An electrical box in a building machine is 476 mm wide and 242 mm high, open at the front. This part closes the rim and gives a removable lid something to seal on; it is welded to 2 mm aluminium walls. The lid carries a 3 mm foam gasket, to be squeezed to 2 mm, and comes off forward with M4 screws. A cabinet plate in front hides everything higher than 218 mm above the box's lower edge. A 400 mm mounting rail must go in through the opening, and hands must reach the wiring. Splashed mortar and water must stay out. Build rate: 200 a year.

The part is a flat frame, laser-cut from 2 mm 5052 aluminium to match the walls it is welded to.

The opening is 432 x 185 mm, so the 400 mm rail passes. It isn't centred: it starts 14 mm above the lower edge and ends at 199 mm. A lid lapping 14 mm all round then ends at 213 mm, and still comes off under the cabinet plate.

The 14 mm lap suits the fastening. M4 clinch nuts sit in the middle of it, and with bodies 7.9 mm across they keep 3 mm to the opening's edge. Ten nuts hold the lid: four along the top and four along the bottom, 140 mm apart, and one halfway up each side, so that the foam is pressed between the corners too. Their seats are drilled to size after cutting.

CAD program (CadQuery, mm):

```python
"""Box front. The frame that the lid seals on; the opening stays under the cabinet plate in front of it."""

import cadquery as cq

SIDES = (-1, 1)
CLINCH = {4: (5.4, 7.9), 5: (6.4, 8.7)}  # hole, body
FRAME_Z = 255
TUBE_H = 40
DECK = FRAME_Z + TUBE_H
INNER_POST_H = 275
TIE_T = 5
BOX_X = 238
BOX_Z = (DECK + INNER_POST_H + TIE_T, 817)
BOX_T = 2
BOX_LID_X = 230
BOX_LID_TOP = 788
BOX_LAP = 14
BOX_LID_SCREWS = [(x, z) for z in (BOX_Z[0] + BOX_LAP / 2, BOX_LID_TOP - BOX_LAP / 2) for x in (-210, -70, 70, 210)] + [(s * (BOX_LID_X - BOX_LAP / 2), 680) for s in SIDES]

BOX_H = BOX_Z[1] - BOX_Z[0]

opening = (
    cq.Workplane("XY", origin=(0, 0, BOX_LAP))
    .box(
        2 * (BOX_LID_X - BOX_LAP),
        BOX_T,
        BOX_LID_TOP - BOX_Z[0] - 2 * BOX_LAP,
        centered=(True, False, False),
    )
    .edges("|Y")
    .fillet(6)
)

lid_holes = (
    cq.Workplane("XZ")
    .pushPoints([(x, z - BOX_Z[0]) for x, z in BOX_LID_SCREWS])
    .circle(CLINCH[4][0] / 2)
    .extrude(-BOX_T)
)

result = (
    cq.Workplane("XY")
    .box(2 * BOX_X, BOX_T, BOX_H, centered=(True, False, False))
    .cut(opening)
    .cut(lid_holes)
)
```
